A toy's battery box needs a plate at each end of its row of four AAA cells, to take the current to the circuit board. One shape should serve both ends, plus and minus, so 100,000 a year.

Datum is the floor of the battery well, on the cell's axis. The plate slides down into a groove 9.7 mm wide, 0.45 mm thick and 9 mm deep. The cell's axis is 5.15 mm above the floor. It either presses its 3.7 mm button on the plate or pushes against a coil spring, 4 mm outside and 3.2 mm inside, that we solder on.

Below, there's a slot 2.4 × 1 mm through the floor. The board's top is 4.9 mm under the floor. The board is 1.6 mm thick with a 1.5 mm plated hole. Expect about 1 A at most, and cells that sometimes leak.

A flat blank does the whole job, so I stamp it from 0.4 mm DC01 steel strip with no bends. Nickel plating lets it take solder and resists corrosion from the cells.

The plate is 9.6 mm wide and 9 mm high, which leaves 0.05 mm a side in the groove. Rounded corners help it start.

A tail, 1.2 mm wide and 8 mm long, goes down through the floor and the board and stands out 1.5 mm below for soldering. Its diagonal of 1.26 mm passes the 1.5 mm hole. The joint also holds the plate down, so it needs no catch in the groove. Small radii where the tail meets the plate avoid a sharp notch.

A 1.5 mm pilot hole locates the strip in the die. It lies on the cell's axis, inside the spring's coil at one end and under the middle of the wider button at the other.

CAD program (OpenSCAD, mm):

```openscad
// End contact.

$fn = 96;

RIB = 1.2;
CELL_D = 10.3;
CELL_PITCH = 10.8;
CONTACT_THICK = 0.4;
CONTACT_HEIGHT = 9;
CONTACT_CORNER = 0.6;
CONTACT_PILOT = 1.5;
CONTACT_TAIL = [1.2, 8];

contact_width = CELL_PITCH - RIB;
tail_fillet = CONTACT_THICK / 2;

module rounded(r) {
    offset(r = r) offset(delta = -r) children();
}

module filleted(r) {
    offset(r = -r) offset(delta = r) children();
}

// A contact plate that stands on the x axis, with a solder tail; its pilot hole lies on the cell's axis.
module contact_blank() {
    difference() {
        filleted(tail_fillet) {
            rounded(CONTACT_CORNER)
                translate([-contact_width / 2, 0])
                    square([contact_width, CONTACT_HEIGHT]);
            // the tail's upper end lies within the plate
            rounded(tail_fillet)
                translate([-CONTACT_TAIL[0] / 2, -CONTACT_TAIL[1]])
                    square([CONTACT_TAIL[0], CONTACT_TAIL[1] + 1]);
        }
        translate([0, CELL_D / 2])
            circle(d = CONTACT_PILOT);
    }
}

linear_extrude(CONTACT_THICK)
    contact_blank();
```
